The finger piece of a small snap-action power switch. Datum: its pivot axis, piece level.
- Body: an opening 15.6 x 10.4 mm; pivot seats 2.06 mm across, with 12 mm between their ends.
- Swings 11 degrees each way, onto ledges that meet its underside 6.2 to 7.5 mm from the pivot and 2.5 below it.
- Carries a ball-nosed plunger, 2.4 mm across, and its spring, 2.3 mm across. The plunger's upper end lies 3.5 mm below the pivot at rest, and the spring needs 5.44 mm above that. It pushes with 4.6 to 5.7 N.
- The plunger rocks a contact blade. The blade has two upright forks, inner faces 4.6 mm apart and outer faces 5.6, with 1.1 mm slots, to be driven from a point 4.8 mm below the pivot. The piece must be able to pull a stuck contact open through them.
- Pressed with about 4.5 N. 20,000 a year.

Pivots, a spring guide and a finger surface in one small piece make this an injection moulding. Nylon PA6 is tough and wears well on its pivots.

The body is 10 mm wide, 0.2 mm clear of each wall. Its ends are arcs of 7.6 mm about the pivot, so the gap of about 0.2 mm stays the same through the swing. The top is hollowed, to keep the finger near one end. The flat underside, 2.5 mm down, lands on the ledges.

A solid body would be 5.4 to 6.3 mm from top to underside. That is about twice the 3 mm or so that nylon moulds well, and it would sink and hold voids. So two pockets 4 mm deep, one toward each end, hollow the body from below, with 1 degree of draft. They leave walls and top 1.4 to 2 mm thick, and a 2 mm rib from the stem to each trunnion; the end walls land on the ledges.

Trunnions of 2.0 mm, 11.8 long overall, turn in the seats and take the spring's thrust.

A 4.2 mm stem hangs between the forks with 0.2 mm a side. Its 2.5 mm bore ends 1.9 mm above the pivot, which gives the spring its 5.44 mm and leaves 1 mm of roof. The stem reaches 6.8 mm down and so guides the plunger over 3.3 mm. Two 1 mm pegs on the stem, 6.2 mm across their ends, run in the fork slots and drag the blade along if a contact sticks.

The part in CadQuery (millimetres):

```python
"""Rocker. It pivots about y; drawn level."""

import math
import cadquery as cq

ROCKER_SWING = 22
TRUNNION_D, TRUNNION_L = 2, 11.8
ROCKER_UNDER, STEM_D, STEM_Z, STEM_BORE_D, STEM_BORE_Z = -2.5, 4.2, -6.8, 2.5, 1.9
POCKET_H, POCKET_WALL, RIB_T = 4, 1.5, 2
FULCRUM_Z = -8.4
BLADE_W = 5.6
BLADE_TILT = 14
CLICK_LEAN = math.radians(ROCKER_SWING / 2 + BLADE_TILT)  # of the plunger on the blade, at either end
PEG_D = 1
PEG_Z = FULCRUM_Z * math.sin(math.radians(BLADE_TILT)) / math.sin(CLICK_LEAN)

body = (
    cq.Workplane("XZ")
    .moveTo(-6.6, 3.8)
    .threePointArc((0, 2.9), (6.6, 3.8))
    .radiusArc((7.2, ROCKER_UNDER), 7.6)
    .lineTo(-7.2, ROCKER_UNDER)
    .radiusArc((-6.6, 3.8), 7.6)
    .close()
    .extrude(5, both=True)
)
# two pockets from below keep the nylon thin; the rib between them joins stem and trunnions
pocket_l = 7.2 - POCKET_WALL - RIB_T / 2
pocket_x = (RIB_T + pocket_l) / 2
pockets = (
    cq.Workplane("XY", origin=(0, 0, ROCKER_UNDER))
    .pushPoints([(-pocket_x, 0), (pocket_x, 0)])
    .rect(pocket_l, 10 - 2 * POCKET_WALL)
    .extrude(POCKET_H, taper=1)
)
trunnions = cq.Workplane("XZ").circle(TRUNNION_D / 2).extrude(TRUNNION_L / 2, both=True)
# two pegs in the blade's forks pull a stuck contact open
pegs = (
    cq.Workplane("XZ")
    .center(0, PEG_Z)
    .circle(PEG_D / 2)
    .extrude((BLADE_W + 0.6) / 2, both=True)
)
# the stem guides plunger and spring
stem_foot = cq.Workplane("XY", origin=(0, 0, STEM_Z))
stem = stem_foot.circle(STEM_D / 2).extrude(STEM_BORE_Z - STEM_Z)  # up between the pockets, into the top
bore = stem_foot.circle(STEM_BORE_D / 2).extrude(STEM_BORE_Z - STEM_Z)

result = body.union(trunnions).cut(pockets).union(pegs).union(stem).cut(bore)
```
